Design the closing cover for the base of a servo with a 40.5 x 20.5 mm body, 50,000 a year. Taking the seam with the case as zero and the outline's centre as origin, a 17 mm motor at y -10 reaches 1.5 mm below the seam, and its 8 mm end cap 3 mm below. Its two 0.9 mm wires loop under the circuit board, down to about 2.7 mm below the seam. A circuit board at y 7.8 has its underside 2.5 mm above the seam, in an 18.3 x 16 mm recess of the case, and nothing else holds it up. Four 2 mm screws at x ±8, y ±18 clamp the whole body from below; their heads are 3.4 mm across and 1.3 high, and must not stand proud of the base. A soft lead grommet, 5.6 mm wide and with 1.7 mm between its flanges, crosses the seam at the y-positive end with half of its squeezed height of 2.4 mm in the cover. Up to 5 mm of depth is free below the seam.

The cover carries little beyond screw pressure, so it is a thin moulding in glass-filled nylon, with all its features drawn along one pull.

It is 4.5 mm deep with a 1.2 mm floor, which clears the motor's end cap by 0.3 mm. A round room of 17.6 mm takes the can.

Each corner has a notch 1.4 mm deep, so a screw head sits 0.1 mm inside the base. Above each notch, 3.1 mm of solid plastic takes the clamping force.

Two rails rise 2.35 mm above the seam into the case's recess. They locate the cover with 0.05 mm a side, and they hold up the board with 0.15 mm of play, so closing the cover cannot bend it. That saves screws in the board.

The end wall is 1.7 mm thick and notched 1.2 mm deep for the lower half of the grommet. The outer walls have 0.6 degrees of draft, and the base edge is bevelled.

The part in CadQuery (millimetres):

```python
"""Bottom cover. Z runs up from the base toward the case, so the brief's seam lies at CASE_Z."""

import cadquery as cq

LENGTH, WIDTH, CORNER_R = 40.5, 20.5, 0.8
CASE_Z = 4.5
WALL, INNER_R = 1.2, 0.3  # mouldings
SLIGHT_DRAFT = 0.6
FIT = 0.05  # a side, between a lip and what it locates
CASE_SCREW_X, CASE_SCREW_Y = 8, 18
SCREW_CLEAR_D = 2.2
MOTOR_Y = -10
DECK_WALL = 2.05
LIP_T = 0.8
LIP_BEVEL = 30
CASE_WALL = 1.7
REBATE_W = 18.3
REBATE_L = 16
REBATE_Y = 7.8
REBATE_R = 1.6
RAIL_GAP = 14.4  # between the ends of the locating rails
NOTCH, NOTCH_H, BASE_BEVEL = 4.3, 1.4, 0.7
NOTCH_R, MOTOR_ROOM_D = 2, 17.6
LEAD_IN = 0.3
BOARD_Z = 7
BOARD_PLAY = 0.15
NECK_W = 5.6
LEAD_NOTCH_H = 2.4  # case and cover squeeze the neck onto the lead
CASE_SCREWS = [(i * CASE_SCREW_X, k * CASE_SCREW_Y) for k in (1, -1) for i in (-1, 1)]


def level(z, y=0):
    return cq.Workplane("XY", origin=(0, y, z))


def rounded(width, length, radius):
    return cq.Sketch().rect(width, length).vertices().fillet(radius)


def corner_blocks(width, length, radius, from_z, to_z):
    """A rounded block centred on each corner of the cover."""
    return (
        level(from_z)
        .rarray(WIDTH, LENGTH, 2, 2)
        .rect(width, length)
        .extrude(to_z - from_z)
        .edges("|Z")
        .fillet(radius)
    )


def locating_rails(from_z, to_z):
    """Two rails that fit the rebate of the middle case, which they enter with their end at to_z."""
    width, length = REBATE_W - 2 * FIT, REBATE_L - 2 * FIT
    knee_z = to_z - 2 * LEAD_IN
    outline = rounded(width, length, REBATE_R)
    inside = rounded(WIDTH - 2 * DECK_WALL, length - 2 * LIP_T, REBATE_R - LIP_T)
    lead_in = level(knee_z, REBATE_Y).placeSketch(outline).extrude(to_z - knee_z, taper=LIP_BEVEL)
    return (
        level(from_z, REBATE_Y)
        .placeSketch(outline)
        .extrude(knee_z - from_z)
        .union(lead_in)
        .cut(level(from_z, REBATE_Y).placeSketch(inside).extrude(to_z - from_z))
        .cut(level(from_z, REBATE_Y).rect(RAIL_GAP, LENGTH).extrude(to_z - from_z))
    )


def bay(wall, corner_r, from_z, to_z):
    """The room inside a wall, less a block at each corner for the case screws."""
    blocks = corner_blocks(
        WIDTH - 2 * (CASE_SCREW_X - corner_r),
        LENGTH - 2 * (CASE_SCREW_Y - corner_r),
        corner_r,
        from_z,
        to_z,
    )
    return (
        level(from_z)
        .rect(WIDTH - 2 * wall, LENGTH - 2 * wall)
        .extrude(to_z - from_z)
        .cut(blocks)
    )


# The outline is drawn at the seam and narrows toward the base
seam = cq.Plane(origin=(0, 0, CASE_Z), xDir=(1, 0, 0), normal=(0, 0, -1))
cover = (
    cq.Workplane(seam)
    .placeSketch(rounded(WIDTH, LENGTH, CORNER_R))
    .extrude(CASE_Z, taper=SLIGHT_DRAFT)
)

# Bevelled base, with a notch for a screw head at each corner
cover = cover.edges("<Z").chamfer(BASE_BEVEL)
cover = cover.cut(corner_blocks(2 * NOTCH, 2 * NOTCH, NOTCH_R, 0, NOTCH_H))

# Room for the motor's rear end and the wires
block_r = NOTCH - WIDTH / 2 + CASE_SCREW_X + LIP_T
room_z = NOTCH_H + LIP_T
room = (
    bay(WALL, block_r, room_z, CASE_Z)
    .union(level(room_z, MOTOR_Y).circle(MOTOR_ROOM_D / 2).extrude(CASE_Z - room_z))
    .cut(level(room_z, LENGTH / 2).rect(WIDTH, 2 * CASE_WALL).extrude(CASE_Z - room_z))
)
cover = cover.cut(room).cut(bay(CASE_WALL, block_r, WALL, 2 * WALL))
cover = cover.edges(
    cq.selectors.BoxSelector(
        (-WIDTH, -LENGTH, WALL - FIT), (WIDTH, LENGTH, WALL + FIT), boundingbox=True
    )
).fillet(INNER_R)

# Rails that locate the cover and trap the board
cover = cover.union(locating_rails(WALL, BOARD_Z - BOARD_PLAY))

# notch for the strain relief
cover = cover.cut(level(CASE_Z, LENGTH / 2).box(NECK_W, 4 * CASE_WALL, LEAD_NOTCH_H))
cover = cover.cut(level(0).pushPoints(CASE_SCREWS).circle(SCREW_CLEAR_D / 2).extrude(CASE_Z))

result = cover
```
